Each swinging track of a robot turns on a hollow shaft that passes through the hull's side. This part holds the shaft's bearings.

Datum: the inner face of the hull's side, on the shaft's axis; plus is outward.
- Hull side: 10 mm aluminium, bore 116 mm with lead-ins 2.2 mm long on both faces, six 9 mm holes on a 136 mm circle, for M8 x 20 screws with an O-ring under the head, which keeps water out of the holes. The part goes in from inside.
- Two tapered roller bearings, 70 x 100 x 20 mm, at -52 to -32 and -18 to +2.
- Lip seal, 80 x 100 x 10 mm, directly outside them.
- The shaft's gear has teeth up to -66 and a hub, 92 mm across, up to -54. The shaft's 110 mm flange begins at +14.
- Worst load, with the track jammed: 27 kN across the axis at -81, and 4 kN at +58.
- Slow swinging, mud, and immersion to IP67.
- Quantity: 240 a year.

Both bearing seats must share one axis, so this is a turned part, from 6061-T6 tube, hard on the outside by anodising.

A 92 mm shoulder, 14 mm wide, stands between the two 99.975 mm seats and takes the bearings' thrust both ways. The outer seat runs on to +12 and holds the seal as well. The body is 116 mm across, which leaves 8 mm of wall. With 27 kN on a lever of 67 mm to the flange, that ring sees about 26 MPa.

The 156 mm flange lies inside the hull and is 14 mm thick. Six tapped M8 holes take screws from outside; the worst carries about 12 kN, or 330 MPa on its 36.6 mm².

A 115.9 mm spigot centres it in the hull. Its O-ring groove, at +3 to +6.4, lies in the bore's straight part between the lead-ins, and outside the bearing seat, so it does not thin the wall there.

The part in FreeCAD (millimetres):

```python
"""Axle housing. z runs outward along the shaft from the middle of the hull; the datum, the inner face of the hull's side, is at z = 212."""

import FreeCAD as App
import Part
from FreeCAD import Vector
from math import cos, radians, sin

RUN = 0.05  # clearance of the spigot in the hull's bore, on the radius
HOUSED = 0.025


def polar(radius, turn):
    return radius * cos(radians(turn)), radius * sin(radians(turn))


def circle_of(count, diameter):
    return [polar(diameter / 2, 360 * k / count) for k in range(count)]


HULL_X = 222
SIDE_T = 10
ROOM_X = HULL_X - SIDE_T
TUBE_BEARING_OUTSIDE, TUBE_BEARING_WIDTH = 100, 20
TUBE_BEARINGS_AT = (160, 194)
HOUSING_D, HOUSING_SCREWS = 116, circle_of(6, 136)

# Steps of the turned shape: (diameter, z of the step's end)
START, END, LEAD = TUBE_BEARINGS_AT[0], 224, 0.5
OUTSIDE = [(HOUSING_D, 198), (156, ROOM_X), (HOUSING_D - 2 * RUN, END)]
BORE = [(TUBE_BEARING_OUTSIDE - HOUSED, TUBE_BEARINGS_AT[0] + TUBE_BEARING_WIDTH),
        (92, TUBE_BEARINGS_AT[1]),
        (TUBE_BEARING_OUTSIDE - HOUSED, END)]
GROOVES = [(112, 215, 3.4)]  # root diameter, z, width


def contour(start, steps, lead, outward=1):
    """(radius, z) along the outside (outward 1) or the bore (-1) of a turned shape, with its chamfers."""
    points, z0 = [], start
    for k, (d, z1) in enumerate(steps):
        r = d / 2
        before = k == 0 or outward * (d - steps[k - 1][0]) > 0
        after = k + 1 == len(steps) or outward * (d - steps[k + 1][0]) > 0
        points += [(r - outward * lead, z0), (r, z0 + lead)] if before else [(r, z0)]
        points += [(r, z1 - lead), (r - outward * lead, z1)] if after else [(r, z1)]
        z0 = z1
    return points


def half_section():
    corners = contour(START, OUTSIDE, LEAD) + contour(START, BORE, LEAD, -1)[::-1]
    points = [Vector(r, 0, z) for r, z in corners]
    return Part.Face(Part.makePolygon(points + points[:1]))


housing = half_section().revolve(Vector(0, 0, 0), Vector(0, 0, 1), 360)

for root, z, width in GROOVES:
    ring = Part.makeCylinder(root, width, Vector(0, 0, z))
    ring = ring.cut(Part.makeCylinder(root / 2, width, Vector(0, 0, z)))
    housing = housing.cut(ring)

holes = [Part.makeCylinder(8 / 2, END - START, Vector(x, y, START)) for x, y in HOUSING_SCREWS]
housing = housing.cut(holes)

result = housing
Part.show(result)
```
